Output gear and shaft of a micro steering servo: 98 N·mm rated, 140 at a hard stall, 100,000 a year. Heights in mm from the gear's underside.

- Driver: acetal pinion, 8 teeth, module 0.34, shift +0.4, 20°, 5.6 away, height −0.3 to 4.1; reduction 3:1.
- Below: a 1.0 steel stem, 0.8 over its one flat, enters to 4.0; the flat starts at 1.4. It turns the position sensor, so no play. A free gear's end touches at 0.
- Cover: ceiling at 4.95, bearing hole 3.93 from there to 6.05.
- Stop: a 50° block on the driver's side, from radius 2.65 outward, height 4.25 to 4.95. Travel 90° each way.
- Steering arm: socket with 20 serrations, 3.8 over 3.5, height 6.25 to 9.15. A 1.7 thread-forming screw enters 3.4 from the top.

One acetal moulding does it all: 24 teeth, journal, stop lug and spline. A joint between them would have to carry 140 N·mm in a 3.9 mm shaft.

The teeth are 4 mm wide, which fills the height below the stop but for 0.25 mm. Above them a 4.9 mm collar takes the thrust, 0.15 mm under the ceiling. The lug spans 130°, since 360 − 50 − 180 leaves that, and reaches a radius of 4.4 mm. It overlaps the block by 0.5 × 1.75 mm, which gives about 45 MPa at the hard stall.

The stem's socket has a round mouth, then a ramp that turns the flat into line, then a D that is 0.03 mm tight. So the stem centres first and the sensor follows without play. A 1.35 mm pilot, 4 mm deep, takes the arm's screw.

The lug overhangs the teeth, so the mould parts at the wheel's top face. A 2 mm groove under the web evens out the wall and holds the gates.

CAD program (build123d, mm):

```python
"""Output gear, built up from its underside at 0. Names in _Z are heights above the servo's base; the underside is at OUTPUT_Z."""

import math
from collections import namedtuple
from build123d import *

TURRET_Z = 25.0
WALL = 0.8
INSIDE_R = 0.3
LEAD_IN = 0.15  # chamfer of bores and shaft ends
DECK_Z = 14.3  # the floor under the gear train
CEILING_Z = TURRET_Z - WALL
STOP_ANGLE = 50
TRAVEL = 90
Teeth = namedtuple("Teeth", "module count shift tip_d foot_d")
WHEEL_4 = Teeth(0.34, 24, -0.02, 8.86, 7.8)
PRESSURE_ANGLE = 20
FACE_1, FACE_2, FACE_3, FACE_4 = 0.8, 1.05, 2.0, 4.0
DECK_GAP, WHEEL_GAP, END_PLAY = 0.2, 0.3, 0.15  # a stack that floats up still clears the other's wheels
GEAR_1_Z = DECK_Z + DECK_GAP
GEAR_2_Z = GEAR_1_Z + FACE_1 + WHEEL_GAP
GEAR_3_Z = GEAR_2_Z + FACE_2 + WHEEL_GAP
OUTPUT_Z = GEAR_3_Z + FACE_3 + WHEEL_GAP
SHAFT_TIP_Z, JOURNAL_D = 28.4, 3.9
SPLINE_D, SPLINE_LENGTH = 3.8, 3.0
SPLINE_TEETH, SPLINE_ROOT_D = 20, 3.5  # shared with the horn
COLLAR_D, LUG_R, LUG_SINK = 4.9, 4.4, 0.05  # the collar takes the thrust, and the lug stays clear of the roof
WEB_GROOVE_D, WEB_HUB_D, WEB_GROOVE_DEPTH = 5.6, 3.0, 2.0
SHAFT_PILOT_D, SHAFT_PILOT_DEPTH = 1.35, 4.0
STEM_D, STEM_FLAT = 1.0, 0.8  # one flat at each end, so that gear and wiper go on one way only
SOCKET_DEPTH, SOCKET_RAMP, SOCKET_PRESS = 4.0, 0.5, 0.03  # for the stem, which the wiper must follow without play
PIN_CHAMFER = 0.1
POT_HEIGHT = 2.8
ROTOR_FLOAT = 0.2  # each way, on the wiper's spring
ROTOR_LENGTH = POT_HEIGHT - ROTOR_FLOAT
HORN_SCREW_D = 1.7
ON_FLOOR = (Align.CENTER, Align.CENTER, Align.MIN)


def polar(radius, degrees):
    return radius * math.cos(math.radians(degrees)), radius * math.sin(math.radians(degrees))


def level(height):
    return Plane.XY.offset(height)


def edges_at(builder, height):
    """The edges of a part that lie flat at one height."""
    return builder.edges().filter_by(lambda e: abs(e.bounding_box().min.Z - height) < 1e-4 and e.bounding_box().size.Z < 1e-4)


def rims_at(builder, height, diameter):
    """The circular edges of one diameter at one height."""
    return edges_at(builder, height).filter_by(GeomType.CIRCLE).filter_by(lambda e: abs(2 * e.radius - diameter) < 1e-3)


def sector(inner_r, outer_r, angle):
    """A piece of a ring, symmetric about +X."""
    with BuildSketch() as ring:
        with BuildLine():
            outer = CenterArc((0, 0), outer_r, -angle / 2, angle)
            inner = CenterArc((0, 0), inner_r, -angle / 2, angle)
            Line(inner @ 0, outer @ 0)
            Line(inner @ 1, outer @ 1)
        make_face()
    return ring.sketch


def d_outline(diameter, across, press=0.0):
    """A shaft with one flat toward +X, or with press the bore that grips it."""
    with BuildSketch() as shaft:
        Circle((diameter - press) / 2)
        with Locations((across - (diameter + press) / 2, 0)):
            Rectangle(diameter, diameter, align=(Align.MIN, Align.CENTER), mode=Mode.SUBTRACT)
    return shaft.sketch


def stem_socket():
    """The stem's room in the output gear: a round mouth, a ramp that turns the flat into line, and the tight D."""
    grip, ledge = d_outline(STEM_D, STEM_FLAT, SOCKET_PRESS), STEM_FLAT - (STEM_D + SOCKET_PRESS) / 2
    ramp_top = SOCKET_DEPTH - ROTOR_LENGTH + SOCKET_RAMP
    with BuildPart() as socket:
        Cylinder(STEM_D / 2, ramp_top, align=ON_FLOOR)
        split(bisect_by=Plane((ledge, 0, ramp_top), z_dir=(SOCKET_RAMP, 0, STEM_D / 2 - ledge)), keep=Keep.BOTTOM)
        extrude(grip, amount=SOCKET_DEPTH)
        Cone(STEM_D / 2 + LEAD_IN, STEM_D / 2 - LEAD_IN, 2 * LEAD_IN, align=ON_FLOOR)
    return socket.part


def gear_outline(teeth, gap_at):
    """Involute teeth, each gap one round that is tangent to both flanks; gap_at: the angle at which one gap is centred."""
    pressure = math.radians(PRESSURE_ANGLE)
    base_r, foot_r, tip_r = teeth.module * teeth.count / 2 * math.cos(pressure), teeth.foot_d / 2, teeth.tip_d / 2
    at_base = (math.pi / 2 - 2 * teeth.shift * math.tan(pressure)) / teeth.count - math.tan(pressure) + pressure
    radii = [foot_r + (tip_r - foot_r) * (k / 4) ** 2 for k in range(5)]
    rolls = [math.acos(base_r / radius) for radius in radii]
    with BuildSketch() as gap:
        with BuildLine():
            flank = Spline(*[polar(radius, math.degrees(at_base + math.tan(roll) - roll)) for radius, roll in zip(radii, rolls)],
                           tangents=[polar(1, math.degrees(at_base + math.tan(roll))) for roll in (rolls[0], rolls[-1])])
            mirror(flank, about=Plane.XZ)
            foot, tip = flank @ 0, flank @ 1
            TangentArc(foot, (foot.X, -foot.Y), tangent=-(flank % 0))
            Polyline(tip, (tip_r + teeth.module, 0), (tip.X, -tip.Y))
        make_face()
    with BuildSketch() as gear:
        Circle(tip_r)
        with PolarLocations(0, teeth.count, gap_at):
            add(gap.sketch, mode=Mode.SUBTRACT)
    return gear.sketch


def spline_outline(press=0.0):
    """The output shaft's serration, round at crest and root, or with press the horn's socket."""
    pitch, crest_r, root_r = 360 / SPLINE_TEETH, (SPLINE_D - press) / 2, (SPLINE_ROOT_D - press) / 2
    flank_r = (crest_r + root_r) / 2
    with BuildSketch() as spline:
        with BuildLine():
            for k in range(SPLINE_TEETH):
                for radius, middle in ((crest_r, k * pitch), (root_r, (k + 0.5) * pitch)):
                    ThreePointArc(polar(flank_r, middle - pitch / 4), polar(radius, middle), polar(flank_r, middle + pitch / 4))
        make_face()
    return spline.sketch


collar, tip = CEILING_Z - END_PLAY - OUTPUT_Z, SHAFT_TIP_Z - OUTPUT_Z
teeth, spline, socket = gear_outline(WHEEL_4, 180), spline_outline(), stem_socket()
lug = sector((JOURNAL_D + COLLAR_D) / 4, LUG_R, 360 - STOP_ANGLE - 2 * TRAVEL)
with BuildPart() as shaft_end:
    extrude(level(tip) * spline, amount=-SPLINE_LENGTH)
    with BuildSketch(Plane.XZ):
        Polygon((SPLINE_ROOT_D / 2 - PIN_CHAMFER, tip), (JOURNAL_D / 2, tip - 2 * LEAD_IN), (JOURNAL_D / 2, tip), align=None)
    revolve(mode=Mode.SUBTRACT)
with BuildPart() as gear:
    extrude(teeth, amount=FACE_4)
    with Locations((0, 0, FACE_4)):
        Cylinder(COLLAR_D / 2, collar - FACE_4, align=ON_FLOOR)
        Cylinder(JOURNAL_D / 2, tip - SPLINE_LENGTH - FACE_4, align=ON_FLOOR)
    fillet(rims_at(gear, collar, JOURNAL_D) + rims_at(gear, FACE_4, COLLAR_D), LEAD_IN)
    # Lug that meets the stop in the turret; it reaches out over the teeth that never mesh
    extrude(level(FACE_4) * lug, amount=collar - LUG_SINK - FACE_4, dir=(0, 0, 1))
    add(shaft_end.part)
    # The web is cored from below, and gated on its floor
    with BuildSketch():
        Circle(WEB_GROOVE_D / 2)
        Circle(WEB_HUB_D / 2, mode=Mode.SUBTRACT)
    extrude(amount=WEB_GROOVE_DEPTH, mode=Mode.SUBTRACT)
    fillet(edges_at(gear, WEB_GROOVE_DEPTH), INSIDE_R)
    # Socket of the stem, and pilot for the horn screw
    add(socket, mode=Mode.SUBTRACT)
    with Locations((0, 0, tip)):
        CounterSinkHole(SHAFT_PILOT_D / 2, HORN_SCREW_D / 2, SHAFT_PILOT_DEPTH, 90)

result = gear.part
```
